A servo's gears turn on a hardened steel pin whose ends are held in an aluminium case. One of these parts sits at each end, between pin and aluminium, and gives the nearest gear a face to rub on.

- Pin: 2.00 mm, snug, not pressed. It is pushed in from the gear side.
- Seats in the aluminium: 3.20 mm across, 1.60 and 1.65 mm deep, with a 0.2 mm lead-in. It must stay put without adhesive.
- The gear must run at least 0.1 mm clear of the aluminium.
- Sideways load from the pin: up to 190 N at stall.
- The same part serves both ends: 6,000 a year.

Steel gears would wear the aluminium, so the rubbing face is brass C360, turned from bar.

The outside is 3.22 mm, a press of 0.02 in the seat, with a 0.1 mm chamfer on the leading edge. At 1.8 mm long the bush stands 0.20 or 0.15 mm proud of the two seats, so the gear touches brass only.

The bore is reamed to 2.00. Pressing closes it a little, so it is reamed to 2.00 again once the bush is in its seat. The 1.60 mm seat is closed behind the bush and the pin stands on its floor, so the reamer there must be a bottoming one, with a lead no longer than the 0.2 mm chamfer on the pin's end. The bore has its chamfer at the gear end, where the pin comes in.

The chamfer leaves 1.7 mm of the bore to bear on the pin, and in the 1.60 mm seat, where the pin ends inside the bush, the pin's own chamfer leaves only 1.5 mm. The load of 190 N over 2.0 x 1.5 mm is 63 MPa, which brass takes easily from a pin that hardly moves. There is no flange: the proud end does that job, and both ends of the pin use one part.

The model, in build123d:

```python
"""Pin bush."""

from build123d import *

PIN_D = 2
BUSH_D = 3.2
BUSH_L = 1.8
PRESS = 0.02
LEAD_IN = 0.2


def half_section(*corners):
    """The section of a turned piece, from (diameter, height) corners."""
    with BuildSketch(Plane.XZ) as section:
        with BuildLine():
            Polyline(*[(d / 2, z) for d, z in corners], close=True)
        make_face()
    return section.sketch


outside, bore, edge = BUSH_D + PRESS, PIN_D, LEAD_IN / 2
with BuildPart() as bush:
    revolve(half_section((bore, 0), (outside - 2 * edge, 0), (outside, edge), (outside, BUSH_L), (bore + 2 * edge, BUSH_L), (bore, BUSH_L - edge)), Axis.Z)

result = bush.part
```
